A child hooks this link between a crank pin and the top of a walking toy's front leg; it pushes and pulls the leg 100 times a minute. The two axes are parallel and 18.4 mm apart. The crank pin is 4.2 mm thick where the link rides. The leg's peg has a 3.0 mm neck and ends in a sprung barb 3.8 mm across, which has to catch behind the link. The layer between the crank's web and the next link is 2.1 mm wide. Normal forces are below 1 N, but a child who forces the legs can load it with 9 N before a clutch slips. It must not be possible to fit it the wrong way round. Two go into each toy, 200,000 a year.

The link is a flat acetal bar with two eyes, since acetal turns on plastic pins without grease. It is 1.8 mm thick, which leaves 0.3 mm in its layer, and is moulded with the parting in the middle of that thickness and the eyes along the draw.

The bores are 4.35 and 3.15 mm, 0.15 mm over their pins. Their difference also settles the mounting: the small eye won't pass over the 4.2 mm pin. The small bore keeps a square edge for the 3.8 mm barb to catch on, while the large one has a slight chamfer.

Both eyes are 6.5 mm across. The weakest section, beside the large bore, is about 3.7 mm2, so 9 N gives 2.4 MPa. Strength therefore decides nothing here; the 3.4 mm bar has a larger section still, and 3 mm fillets lead it into the eyes.

The part in OpenSCAD (millimetres):

```openscad
/* Front link. */

$fn = 96;
eps = 0.01;

link_length = 18.4;
link_t = 1.8;
eye_d = 6.5;
bar_w = 3.4;
eye_play = 0.15;
barb_h = 0.35;
hub_pin_d = 3.5;
hub_stub_d = hub_pin_d + 2 * barb_h;
link_pin_d = 3;
neck_fillet = 3;  // between the eyes and the bar
edge_fillet = 0.4;
hole_chamfer = 0.15;

function arc(centre, r, from, to, steps, skip = 0) =
    [for (i = [skip : steps - skip])
        let (a = from + (to - from) * i / steps)
        centre + r * [cos(a), sin(a)]];

// Far eye and the upper side of the bar, counterclockwise
function half_outline(length, inset) =
    let (
        y = bar_w / 2 + neck_fillet,
        x = sqrt(pow(eye_d / 2 + neck_fillet, 2) - y * y),
        a = atan2(y, x),
        r = neck_fillet + inset
    )
    concat(
        arc([length, 0], eye_d / 2 - inset, a - 180, 180 - a, $fn * 3 / 4, skip = 1),
        arc([length - x, y], r, -a, -90, $fn / 8),
        arc([x, y], r, -90, a - 180, $fn / 8)
    );

function link_outline(length, inset = 0) =
    let (half = half_outline(length, inset))
    concat(half, [for (p = half) [length - p.x, -p.y]]);

// Inset and height of the rounded rim, from the bottom to the top
rim = concat(
    [for (a = [90 : -11.25 : 0])
        [edge_fillet * (1 - cos(a)), -link_t / 2 + edge_fillet * (1 - sin(a))]],
    [for (a = [0 : 11.25 : 90])
        [edge_fillet * (1 - cos(a)), link_t / 2 - edge_fillet * (1 - sin(a))]]
);

module link_body(length) {
    n = len(link_outline(length));
    top = (len(rim) - 1) * n;
    polyhedron(
        points = [for (level = rim, p = link_outline(length, level[0])) [p.x, p.y, level[1]]],
        faces = concat(
            [[for (i = [0 : n - 1]) i]],
            [for (k = [0 : len(rim) - 2], i = [0 : n - 1])
                let (j = (i + 1) % n)
                [k * n + i, (k + 1) * n + i, (k + 1) * n + j, k * n + j]],
            [[for (i = [n - 1 : -1 : 0]) top + i]]
        ),
        convexity = 6
    );
}

module chamfered_hole(r) {
    z = link_t / 2;
    wide = r + hole_chamfer + eps;
    rotate_extrude()
        polygon([
            [0, -z - eps], [wide, -z - eps], [r, -z + hole_chamfer],
            [r, z - hole_chamfer], [wide, z + eps], [0, z + eps]
        ]);
}

// The near eye, round the origin, rides on the crank pin, the far one on the leg's peg; it won't go on the other way round.
module plain_link(length) {
    neck = (link_pin_d + eye_play) / 2;
    difference() {
        link_body(length);
        chamfered_hole((hub_stub_d + eye_play) / 2);
        translate([length, 0, 0])  // the barb catches on its square edge
            cylinder(r = neck, h = link_t + 2 * eps, center = true);
    }
}

plain_link(link_length);
```
